Please design the outer upright of a dollhouse chair's back, two per chair and 40,000 a year. It carries the crest rail and fixes its height, so it must stop positively at both ends.

Datum: the point where the post's axis meets the top of the seat; all lengths run along that axis.

- Seat: a blind 2.8 mm hole, 3.8 mm deep to its drill cone, opened to 3.5 mm for the first 1 mm. The post goes in along its axis.
- Rail: its lower edge is 33.6 mm up and lies 9.3° off square to the post. A blind 2.4 mm hole there has its 118° drill cone starting at 36.8 mm. The rail comes down square to its lower edge, so a second pass of the drill in that direction, stopping 0.3 mm short, opens the hole's mouth 0.5 mm to one side.

A push on the back puts 1 N on the post, 46 mm above the seat. The style is that of a traditional kitchen chair, painted white, kept in dry rooms.

The post is a cantilever with 46 N mm at its foot, so I keep the wood thick there. It is turned from 6 mm maple dowel, with the grain along it.

The foot is 3.45 mm across and fills the opened mouth of the seat's hole with 0.05 mm of play. Its shoulder, 1 mm down, carries the post. Below it a 2.75 mm tenon runs to 3.8 mm.

At the top a 2.35 mm tenon ends at 37 mm, so its 0.25 mm chamfer lands in the drill's cone and stops the rail. The 3.5 mm shoulder sits at 33.3 mm, just low enough for its high edge to clear the slanted rail.

Between them run beads of about 4 mm and shallow grooves. The lowest 3 mm groove, 3.5 mm above the seat, sees 42 / 2.65 = 16 MPa, against roughly 100 for maple. Groove roots have a 0.3 mm radius. The unequal tenons show up a post that stands upside down: its thin end enters the seat with 0.45 mm of play, but its thick end is 0.35 mm too big for the rail's hole. Try the rail before the glue sets.

The part in OpenSCAD (millimetres):

```openscad
// Back post.

$fn = 96;

PLAY = 0.05;  // glue gap on the diameter of every turned tenon
LEAD_IN = 0.25;  // chamfer on every end that enters a socket
SEAT_SOCKET = 2.8;  // the seat's hole, for the lower tenon
RAIL_SOCKET = 2.4;  // the rail's hole, for the upper tenon
GROOVE_R = 0.3;  // root of the grooves between beads
GROOVE = true;  // marks a hollow that has this root
ARC_STEPS = 8;  // segments in each arc of the profile
UPRIGHT_TOP = 37;
UPRIGHT_FOOT = -3.8;
POST_SHOULDER = -1;  // housed in the seat
POST_HOUSING = 3.5;
POST = [
    [POST_SHOULDER, POST_HOUSING - PLAY], [0.4, POST_HOUSING - PLAY], [1.8, 3.8], [3.5, 3, GROOVE], [5.1, 4],
    [6.8, 3, GROOVE], [9.4, 4], [12, 3, GROOVE], [13.6, 4], [15.2, 3.1, GROOVE], [17.3, 4], [21.4, 3.3],
    [25.4, 4], [27.3, 3.3, GROOVE], [28.7, 4.2], [30.3, 3.2, GROOVE], [32, 3.7], [33.3, 3.5]
];

// A line up through crests and hollows [height, width], from each to the next by two tangent arcs.
function waves(rows, scale = 1) = [
    [rows[0][1] * scale, rows[0][0]],
    for (i = [1 : len(rows) - 1]) each wave(rows[i - 1], rows[i], scale)
];

// The points after row p, up to and including row q.
function wave(p, q, scale) =
    let (a = [p[1] * scale, p[0]], b = [q[1] * scale, q[0]])
    a.x == b.x ? [b] :
    let (
        d = b - a,
        side = sign(d.x),
        low = side > 0 ? p : q,
        both_radii = (d * d) / (2 * abs(d.x)),
        low_r = len(low) > 2 ? GROOVE_R : both_radii / 2,
        r1 = side > 0 ? low_r : both_radii - low_r,
        r2 = both_radii - r1,
        step = 2 * atan2(abs(d.x), d.y) / ARC_STEPS
    )
    [
        for (i = [1 : ARC_STEPS])
            a + r1 * [side * (1 - cos(i * step)), sin(i * step)],
        for (i = [ARC_STEPS - 1 : -1 : 0])
            b - r2 * [side * (1 - cos(i * step)), sin(i * step)]
    ];

// Corners from the square shoulder at a turning's last row to its axis: the tenon and its chamfer.
function tenon(z, end, socket_d) =
    let (r = (socket_d - PLAY) / 2)
    [[r, z], [r, end - sign(end) * LEAD_IN], [r - LEAD_IN, end], [0, end]];

function reversed(points) = [for (i = [len(points) - 1 : -1 : 0]) points[i]];

// The lower tenon is the thicker, so that the rail does not go onto an upright that stands upside down.
module upright_section(rows) {
    polygon(concat(
        waves(rows, 0.5),
        tenon(rows[len(rows) - 1][0], UPRIGHT_TOP, RAIL_SOCKET),
        reversed(tenon(rows[0][0], UPRIGHT_FOOT, SEAT_SOCKET))
    ));
}

rotate_extrude()
    upright_section(POST);
```
